The outermost piece of a plasma welding torch guides shield gas round the nozzle and onto the weld. Measure everything downward from the collar of the water-cooled torch head.

- Head: male thread M30 × 1 from 1.6 to 7 mm, then a 26 mm nose to 24 mm. The collar is 40 mm across.
- Shield gas leaves a 2.5 mm hole in the nose at 8.4 mm.
- Nozzle: 26 mm, then 24 mm down to 28.5 mm, then a cone to 13 mm at its tip, at 32 mm. The tip must not be hidden.
- Arc heat and spatter; no water in this piece.
- Comes off by hand at each nozzle change.
- 150 a year, plus spares.

With no water of its own, the cup sheds most of its heat through its thread and its seat on the cooled collar. Copper carries it there best, and a turned ring is all the shape requires.

The cup is 32 mm long and ends level with the nozzle's tip. Its first 11 mm are 30 mm across, in the thread and beyond it, so the gas hole opens into a 2 mm gap. Below that, a 29 mm bore leaves 1.5 mm all round the nose, where the gas spreads into a ring. Over the last 5 mm the bore narrows to 25 mm and turns the flow inward, toward the weld.

Outside it is 34 mm, which gives 2 to 2.5 mm of wall for heat to travel in. The end tapers to 28 mm, so the torch can come close to a shoulder on the work.

The model, in CadQuery:

```python
"""Gas cup. z runs upward: the underside of the torch head's collar is at z = -222, and the nozzle's tip at z = -254."""

import cadquery as cq

TORCH_TIP = -254
CUP_THREAD = (30, 1, -229, -223.6)

# (diameter, z)
outside = [(28, TORCH_TIP), (34, -246), (34, -222.5), (33, -222)]
inside = [(25, TORCH_TIP), (29, -249), (29, -233), (CUP_THREAD[0], -233), (CUP_THREAD[0], -222)]

result = (
    cq.Workplane("XZ")
    .polyline([(d / 2, z) for d, z in outside + inside[::-1]])
    .close()
    .revolve(360, (0, 0, 0), (0, 1, 0))
)
```
